Two of these pins hold the ends of a counterbalance cylinder on a robot arm, so four are needed a year. The cylinder pulls with up to 33 kN, and its eyes swing on the pins with every move.

At the rear, the pin sits in a 40 mm bore, 70 mm deep, in an iron boss. A 32 mm cored hole leads on from its end into the hollow casting. The cylinder's eye is 40 mm wide with a 40.14 mm bore, and stands 0.5 mm off the boss with nothing beyond it. At the front, a fork has a 40 mm bore that runs 112 mm deep from a round seat 60 mm across. The bore crosses a 23 mm cheek, then a 48 mm slot with a 42 mm wide eye, and enters the second cheek. The same pin should serve both places.

The rear end decides the size, because there the pin is a cantilever. The pull acts 20.5 mm from the boss: 33,000 x 20.5 = 677,000 N mm, or 108 N/mm² in a 40 mm pin. Hardened 42CrMo4 carries that easily. The hardness, 52 HRC, is there for the eyes that rub on the shank.

The shank is 100 mm long. At the rear, 41 mm of it spans the eye and its play, and 59 mm sits in the boss. At the front it crosses the slot and enters the far cheek by 29 mm.

I turn the pin, harden it and grind the shank to 40.06 mm. That presses into both 40 mm bores, yet leaves 0.08 mm of play in the eyes. A head 56 mm across and 8 mm high keeps the rear eye on and fits the front seat. The 1 mm chamfer leads the pin in.

A plain head would give a puller nothing to hold when the cylinder has to come off. The fit presses with about 110 N/mm², so at a friction of 0.12 the 59 mm in the boss hold with about 100 kN. The head therefore has an M20 thread in its middle, 30 mm deep, cut before hardening. A puller's screw of class 10.9 carries about 200 kN in that size. The drilled hole is 38 mm deep, and ends 11 mm short of the boss, where the pin bends most. The grinding wheel can't reach into a sharp corner between shank and head, so a relief groove lies there, 2.5 mm wide and 0.3 mm deep. It takes 2 mm of the rear eye's 40 mm.

The part in build123d (millimetres):

```python
"""Balancer pin."""

import math
from build123d import *

TAP_DRILL = {2: 1.6, 2.5: 2.05, 3: 2.5, 4: 3.3, 5: 4.2, 6: 5, 8: 6.8, 10: 8.5, 12: 10.2, 16: 14}
PRESS = 0.04  # what a pressed shaft commonly has over its bore; this pin has 1.5 times as much
LEAD_IN = 0.5


def polygon(corners):
    """A face through corners (x, y), or (x, y, radius) where the corner is rounded."""
    turns = []
    for before, corner, after in zip([corners[-1], *corners], corners, [*corners[1:], corners[0]]):
        here = Vector(*corner[:2])
        if len(corner) == 2:
            turns.append([here])
            continue
        back, on = ((Vector(*p[:2]) - here).normalized() for p in (before, after))
        half = math.radians(back.get_angle(on)) / 2
        run, rise = corner[2] / math.tan(half), corner[2] / math.sin(half) - corner[2]
        turns.append([here + back * run, here + (back + on).normalized() * rise, here + on * run])
    return joined(turns)


def joined(turns):
    """The face that corners (one point) and arcs (three points) bound when lines join them."""
    edges = []
    for turn, after in zip(turns, [*turns[1:], turns[0]]):
        if len(turn) == 3:
            edges.append(Edge.make_three_point_arc(*turn))
        if (after[0] - turn[-1]).length > 1e-6:
            edges.append(Edge.make_line(turn[-1], after[0]))
    face = Face(Wire(edges))
    return face if face.normal_at().Z > 0 else -face


def spun(profile, plane=Plane.XY):
    """The solid of a profile (radius, height[, rounding]) revolved about the plane's normal."""
    return plane * Solid.revolve(Plane.XZ * polygon(profile), 360, Axis.Z)


def stepped(outside, inside=(), edge=LEAD_IN):
    """The profile of a turned piece from its steps (diameter, from, to), outside and inside, with its outer corners chamfered."""
    corners = [p for d, a, b in outside for p in ((d / 2, a), (d / 2, b))]
    corners += [p for d, a, b in inside[::-1] for p in ((d / 2, b), (d / 2, a))] or [(0, outside[-1][2]), (0, outside[0][1])]
    profile = []
    for before, here, after in zip([corners[-1], *corners], corners, [*corners[1:], corners[0]]):
        back, on = Vector(*before) - Vector(*here), Vector(*after) - Vector(*here)
        if here[0] > 0 and on.cross(back).Z > 0 and min(back.length, on.length) > 2 * edge > 0:
            profile += [tuple(Vector(*here) + way.normalized() * edge)[:2] for way in (back, on)]
        else:
            profile.append(here)
    return profile


def drill(*patterns):
    """Cuts patterns of holes from the part that is being built."""
    tools = []
    for holes in patterns:
        steps = [holes.sink] if holes.sink else []
        steps += [(holes.d, holes.thread)] if holes.thread else []
        if holes.depth > holes.thread:
            steps.append((TAP_DRILL[holes.d] if holes.thread else holes.d, holes.depth))
        tops = [0, *(depth for _, depth in steps)]
        tool = spun([(0, 0), *(p for (d, depth), top in zip(steps, tops) for p in ((d / 2, -top), (d / 2, -depth))), (0, -tops[-1])])
        tools += [holes.plane.location * Pos(x, y) * tool for x, y in holes.spots]
    add(tools, mode=Mode.SUBTRACT)


PIN_D = 40
PIN_LENGTH = 100


def turned(profile, *patterns, cuts=()):
    with BuildPart() as part:
        revolve(Plane.XZ * polygon(profile), Axis.Z)
        if cuts:
            add(list(cuts), mode=Mode.SUBTRACT)
        if patterns:
            drill(*patterns)
    return part.part


RELIEF_WIDE, RELIEF_DEEP = 2.5, 0.3  # the groove under the head, where the grinding wheel runs out
PIN_STEPS = [(PIN_D + 1.5 * PRESS, -PIN_LENGTH, -RELIEF_WIDE), (PIN_D + 1.5 * PRESS - 2 * RELIEF_DEEP, -RELIEF_WIDE, 0), (PIN_D + 16, 0, 8)]
PULLER_THREAD = [(0, 8), (10, 8), (10, -22), (8.75, -22), (8.75, -30), (0, -30)]  # M20, 30 deep, in a 17.5 hole 38 deep: radius and height; cut before hardening

result = turned(stepped(PIN_STEPS, edge=1), cuts=[spun(PULLER_THREAD)])
```
